Both of a seated user's forearms reach into a clean-air chamber through this clear panel, which also folds upward on hinges to admit racks. Measured from mid-width and down the slope from the hinge axis, M5 hinge screws come at ±289 and ±319 mm, 15 mm down. A knob and a magnetic catch each take an M4 screw 190 mm down, 367 mm to the right and left. The side posts leave 776 mm, with stop lips from 375 mm outward, and the worktop is 220 mm down. Air leaves the chamber here at up to 490 m³/h. A 14 W UV-C lamp on the chamber's rear wall can burn whenever a switch beside the catch finds this panel shut. Lifting at the knob may take 10 N, in rooms from 10 to 40 °C. One per cabinet, 1,000 a year.

Weight at the knob and two large openings settle the material: 5 mm cast acrylic, laser-cut. Glass would weigh twice as much and need its openings ground before toughening.

The panel is 772 x 205 mm. Its arm openings are 394 mm apart between centres, about shoulder width, 146 mm high, and widen from 160 mm at the top to 200 mm where forearms rest. Corners of 40 mm radius spread the stress and spare sleeves.

What remains weighs 0.65 kg with its centre 101 mm from the hinge, so the knob needs 0.65 x 9.81 x 101/190 = 3.4 N at the level, plus a little for fittings.

The panel stops 14 mm above the worktop. That slot and the openings give 0.060 m², and the air leaves at about 2.3 m/s. Hinge holes are 6.5 mm, so the acrylic can expand; the two others are 4.5 mm.

Alone, the panel doesn't make the UV-C lamp safe: the switch finds it shut while both arm openings and the slot below stand open. Some 3.5 W of UV-C from the tube, 0.59 m away, gives about 0.9 W/m² there, which spends the usual daily limit of 60 J/m² in about a minute. Less comes through the slot, but it falls on hands in front of the cabinet and, off the steel worktop, rises towards the face. So the panel has one loose cover over openings and slot together, of the same 5 mm acrylic, which stops UV-C. At 772 x 193 mm it stands on the worktop, leans on the panel and ends 27 mm below the hinge axis, clear of the hinges and 8 mm above the openings. Two 26 mm holes pass the knob and the 20 mm catch with room to spare, and catch the cover if its foot slips. It weighs 0.88 kg and comes off before the panel is lifted.

A 12 x 3 mm magnet like the catch's is glued into the cover, flush with its outer face, 70 mm down and 367 mm to the left. The left post's designer is asked for a second switch like the first, 23 x 14 x 6 mm, 52 mm down and 376 mm to the left, which sits to this magnet as the first does to the catch. The two are wired in series. The control board's designer is asked to let the lamp burn only while both are closed, and to keep the fan off meanwhile, as the air then has no way out. Until both are done, the lamp stays unconnected.

The model, in OpenSCAD:

```openscad
// Lower leaf. The origin is at mid-width on the outer face, 252 mm (FOLD) up the slope
// from the hinge axis; y points up the slope and z out towards the user.

$fn = 96;

ACRYLIC = 5;
LEAF_W = 772;
LEAF_GAP = 2;
LEAF_R = 6;
FOLD = 252;
LEAF_END = 458;
ARM_X = 197;
ARM_S = 360;
ARM_H = 146;
ARM_TOP = 160;
ARM_BOTTOM = 200;
ARM_R = 40;
HINGE_X = 304;
HINGE_PITCH = 30;
KNOB_X = 367;
KNOB_S = 190;
CLEAR_4 = 4.5;
COVER_TOP = 27;  // this, the foot and the magnet are measured down the slope from the hinge axis
COVER_FOOT = 220;  // on the worktop
COVER_MAGNET = 70;
COVER_HOLE = 26;  // passes the knob and the catch
MAGNET_BORE = 12.2;
eps = 0.1;

top = FOLD + LEAF_GAP / 2;
bottom = LEAF_END;
screws = [for (x = [-HINGE_X, HINGE_X], s = [-1, 1])
    [x + s * HINGE_PITCH / 2, -FOLD - HINGE_PITCH / 2]];
studs = [for (x = [-KNOB_X, KNOB_X]) [x, -FOLD - KNOB_S]];
ports = [-ARM_X, ARM_X];

// Holes of diameter d at places, through the acrylic
module pierce(places, d) {
    for (p = places)
        translate([p[0], p[1], -ACRYLIC - eps])
            cylinder(d = d, h = ACRYLIC + 2 * eps);
}

module port() {
    offset(r = ARM_R) offset(delta = -ARM_R)
        polygon([
            [-ARM_BOTTOM / 2, -ARM_H / 2],
            [ARM_BOTTOM / 2, -ARM_H / 2],
            [ARM_TOP / 2, ARM_H / 2],
            [-ARM_TOP / 2, ARM_H / 2]
        ]);
}

module leaf() {
    difference() {
        translate([0, 0, -ACRYLIC])
            linear_extrude(height = ACRYLIC)
                difference() {
                    translate([0, -(top + bottom) / 2])
                        offset(r = LEAF_R)
                            square([LEAF_W - 2 * LEAF_R, bottom - top - 2 * LEAF_R], center = true);
                    for (x = ports)
                        translate([x, -ARM_S])
                            port();
                }
        pierce(screws, 6.5);  // oversize, so that the acrylic can move
        pierce(studs, CLEAR_4);
    }
}

// Stands against the panel's outer face while the UV-C lamp burns; its magnet works the second switch
module cover() {
    difference() {
        translate([0, -FOLD - (COVER_TOP + COVER_FOOT) / 2, -ACRYLIC])
            linear_extrude(height = ACRYLIC)
                offset(r = LEAF_R)
                    square([LEAF_W - 2 * LEAF_R, COVER_FOOT - COVER_TOP - 2 * LEAF_R], center = true);
        pierce(studs, COVER_HOLE);
        pierce([[-KNOB_X, -FOLD - COVER_MAGNET]], MAGNET_BORE);
    }
}

// Laid flat below the panel, as the laser cuts it
translate([0, -200, 0])
    cover();

leaf();
```
